- The right-hand landing leg, front and rear in one, of a spraying drone.
- Datum: the ground under the drone's middle; x right, y forward, z up.
- Two upright sockets, bored 28.2 mm and 57 mm deep: the front one at (157, 249), closed at z = 517; the rear one at (157, −249), closed at z = 425.
- Two rubber feet, 36 mm long, clamp on level stretches at x = 217, y = 246 and y = −323, with the centreline 18 mm up.
- A cross brace is clamped to the rear leg at z = 170.
- Landing: 575 N upward at the front foot, 440 N at the rear one.
- The drone stands on the feet alone, on rough ground.
- Wet soil, chemicals; 1,000 a year.

One bent tube reaches both sockets and both feet without a joint to loosen. The sockets call for 28 mm outside; I take a 1.5 mm wall. The front leg bows out about 118 mm from its foot, so 575 N gives 68 N m. On 785 mm³ that is 86 MPa, a third of what 6061-T6 bears.

Each end has a straight upright stretch for the full depth of its socket. The legs then splay to x = 217 for a wider stance. Between the feet the tube rises to 135 mm, so that stones under the middle don't lift a foot.

All bends have a 62 mm radius, 2.2 times the diameter, and leave 43 mm of level tube for each 36 mm foot. The tube is bent on a mandrel in temper T4 and aged to T6 afterwards, since hardened tube could crack at this radius. Annealed tube won't do: ageing alone doesn't harden it, and it yields at about 55 MPa. Powder coat follows, with the last 57 mm of each end masked: 0.06 to 0.12 mm of coat adds 0.12 to 0.24 mm to the diameter, and the sockets leave only 0.2 mm.

The model, in FreeCAD:

```python
"""Right skid."""

import math
import FreeCAD as App
import Part
from FreeCAD import Vector

DOWN = Vector(0, 0, -1)
FRAME_Z = 520
RAIL_W = 25
RAIL_OUT = 163
RAIL_IN = RAIL_OUT - RAIL_W
BEAM_Y = 228
BEAM_Z = 566
LEG_D = 28
LEG_WALL = 1.5
LEG_BEND = 62
LEG_OFF = (19, 21)
LEG_SEAT = -49
FOOT_D = 36


def skid_corners():
    """The right skid's centre line, from the front socket to the rear one."""
    x, y, floor, rear_z = RAIL_IN + LEG_OFF[0], BEAM_Y + LEG_OFF[1], FOOT_D / 2, 2 * FRAME_Z - BEAM_Z
    spread = lambda z: round(217 - (z - floor) * math.tan(math.radians(8.4)), 1)
    low = [(370, 150), (306, floor), (194, floor), (100, 135), (-185, 135), (-270, floor), (-456, floor)]
    return [Vector(x, y, BEAM_Z + LEG_SEAT), Vector(x, y, 440), *[Vector(spread(z), y, z) for y, z in low], Vector(x, -y, 350), Vector(x, -y, rear_z + LEG_SEAT)]


def rounded_path(corners, radius):
    """Straights (two points) and arcs (three points) through the corners."""
    runs, start = [], corners[0]
    for a, b, c in zip(corners, corners[1:], corners[2:]):
        u, v = (a - b).normalize(), (c - b).normalize()
        half = u.getAngle(v) / 2
        reach = radius / math.tan(half)
        runs += [(start, b + u * reach), (b + u * reach, b + (u + v).normalize() * (radius / math.sin(half) - radius), b + v * reach)]
        start = b + v * reach
    return runs + [(start, corners[-1])]


def make_right_skid():
    corners = skid_corners()
    path = Part.Wire([Part.LineSegment(*run).toShape() if len(run) == 2 else Part.Arc(*run).toShape() for run in rounded_path(corners, LEG_BEND)])

    def sweep(radius):
        profile = Part.Wire([Part.makeCircle(radius, corners[0], DOWN)])
        return path.makePipeShell([profile], True, False)

    return sweep(LEG_D / 2).cut(sweep(LEG_D / 2 - LEG_WALL))


result = make_right_skid()
Part.show(result)
```
